This gear carries a gearmotor's torque, 10 N m and 12 at peak, at 35 rpm to a 49-tooth spur gear of module 1 that rolls a robot's claw; the centres are 34 mm apart. Without power, the motor's brake holds up to 19.6 N m at the same shaft. Along the motor's axis from its mounting face, the pilot ends at 2 mm, the 8 mm shaft with a 3 mm key ends at 21 mm, the large gear lies from 12 to 22 mm, and an oil-filled bronze bush of 15 mm bore runs from 24 to 54 mm. A 4 mm plate with a 19 mm hole surrounds the pilot. The motor's own bearings must not carry the tooth load. The claw is sealed, and 60 are made each year.

Centres of 34 mm with 49 teeth leave 19 teeth. At peak that is 12 / 0.0095 = 1,260 N on a 10 mm face, about 400 MPa at the tooth root by Lewis. The brake's hold raises that to 19.6 / 0.0095 = 2,060 N and about 660 MPa. Untreated C45 would yield, so the teeth are hardened after hobbing.

To spare the motor, the pinion has its own ground journal, 14.96 mm in diameter and 30 mm long, in the bronze bush. Its 8.1 mm bore floats on the motor's shaft. A single key wouldn't pass torque only: it would also push the shaft sideways, with 12 / 0.004 = 3,000 N at peak and 4,900 N under the brake, and a floating bore gives the shaft no firm support opposite the key. The motor's bearings could so carry more than the tooth load that they are to be spared. So two flats, 6.1 mm apart in this bore, take the torque, and the pushes on both sides balance. An offset between shaft and bush would still load the motor's bearings, so the screws of the motor's plate are tightened last, with the pinion in its bush and on the shaft.

The gearmotor's designer is asked for two flats 6 mm apart on the shaft in place of the key, from 4 mm off the mounting face to the shaft's end. No pinion is made before they are agreed, as this bore doesn't go over the key. This bore stays round up to 5 mm, to clear their run-out, so 16 mm of the flats engage. They are 5.3 mm wide, and press at opposite edges with 12 / 0.0053 = 2,260 N at peak and 3,700 N under the brake. That is 230 N per mm of length at most, under which the edges bed in by hundredths of a millimetre. A round shaft of only 6 mm would twist at 16 × 19.6 / (π × 0.006³) = 460 MPa under the brake, so the flatted one is asked for in steel hardened and tempered to yield at 900 MPa, or 520 in shear. The flats' play lets the claw roll by 0.85 degrees.

The teeth are 12.7 mm wide, so they cover the large gear at both ends whatever the end play. A 16 mm hub reaches back into the plate's hole. Pilot and bush hold the pinion endways with 0.3 mm at each side.

Inside the journal the bore opens to 11.5 mm. The broach for the two flats can then run out there, and no torque passes that thinner wall.

CAD program (build123d, mm):

```python
"""Roll pinion. The motor's mounting face lies at z = 77, and its shaft points along +z."""

import math
from build123d import *

GEARMOTOR_SHAFT = 8
ROLL_BLOCK_Z = 101
ROLL_TEETH = (49, 19)
PINION_ZS = (79.3, 88, 100.7)
PINION_JOURNAL = 15
PINION_BUSH_L = 30
FLATS_W, FLATS_Z = 6.1, 82  # across the bore's two flats, and their start; the shaft's are 6 apart and start at z = 81
LEAD_IN = 0.5
Z = Vector(0, 0, 1)
ADD, CUT = Mode.ADD, Mode.SUBTRACT


def polar(r, degrees):
    return r * math.cos(math.radians(degrees)), r * math.sin(math.radians(degrees))


def outline(corners):
    """A sketch through corners (x, y) or (x, y, radius)."""
    with BuildSketch() as sketch:
        with BuildLine():
            Polyline(*[c[:2] for c in corners], close=True)
        make_face()
        for x, y, radius in (c for c in corners if len(c) > 2 and c[2]):
            fillet(sketch.vertices().sort_by_distance((x, y, 0))[0], radius)
    return sketch.sketch


def pad(corners, start, end, plane=Plane.XY, mode=ADD):
    """Extrudes an outline between two heights above a plane."""
    extrude(plane.offset(start) * outline(corners), end - start, dir=plane.z_dir, mode=mode)


def oblong(x0, x1, y0, y1, r=0):
    return [(x0, y0, r), (x1, y0, r), (x1, y1, r), (x0, y1, r)]


def turned(section, mode=ADD):
    """Revolves a half section (radius, z) about z."""
    revolve(Plane.XZ * outline(section), Axis.Z, mode=mode)


def stepped(start, *steps, lead=LEAD_IN, mode=ADD):
    """A shaft, or with CUT a bore, along z: steps are (diameter, end), with a lead-in chamfer at both ends."""
    section, z = [], start
    for d, end in steps:
        section += [(d / 2, z), (d / 2, end)]
        z = end
    if lead:
        (first, _), (last, _), way = section[0], section[-1], lead if mode == CUT else -lead
        section = [(first + way, start), (first, start + lead), *section[1:-1], (last, z - lead), (last + way, z)]
    turned([(0, start), *section, (0, z)], mode)


def gear_sketch(module, teeth, backlash, helix=0):
    """Involute teeth of 20 degrees, the first on +x."""
    slant = math.cos(math.radians(helix))
    pitch, pressure = module * teeth / 2 / slant, math.atan(math.tan(math.radians(20)) / slant)
    base, root, tip = pitch * math.cos(pressure), pitch - 1.25 * module, pitch + module

    def half(r):
        roll = math.acos(min(base / r, 1))
        return math.degrees(math.pi / 2 / teeth - backlash / 2 / pitch + math.tan(pressure) - pressure - math.tan(roll) + roll)

    foot = max(base, root + 0.3 * module)
    flank = [foot + (tip - foot) * k / 4 for k in range(5)]
    heel = half(foot) + math.degrees(0.15 * module / root)
    with BuildLine() as tooth:
        for hand in (-1, 1):
            Line(polar(root, hand * heel), polar(foot, hand * half(foot)))
            Spline(*[polar(r, hand * half(r)) for r in flank])
        ThreePointArc(polar(tip, -half(tip)), (tip, 0), polar(tip, half(tip)))
        Line(polar(root, heel), polar(root, 360 / teeth - heel))
    return Face(Wire([Rot(0, 0, 360 * k / teeth) * edge for k in range(teeth) for edge in tooth.edges()]))


(hub, start, end), tip = PINION_ZS, ROLL_BLOCK_Z + PINION_BUSH_L
with BuildPart() as pinion:
    extrude(Pos(0, 0, start) * gear_sketch(1, ROLL_TEETH[1], 0.1), end - start, dir=Z)
    stepped(hub, (16, end), (PINION_JOURNAL - 0.04, tip), lead=0.3)
    stepped(hub, (GEARMOTOR_SHAFT + 0.1, end), (11.5, tip), lead=0.3, mode=CUT)
    for y0, y1 in ((-4.5, -FLATS_W / 2), (FLATS_W / 2, 4.5)):  # opposite flats, so that their pushes on the shaft balance
        pad(oblong(-3, 3, y0, y1), FLATS_Z, end)

result = pinion.part
```
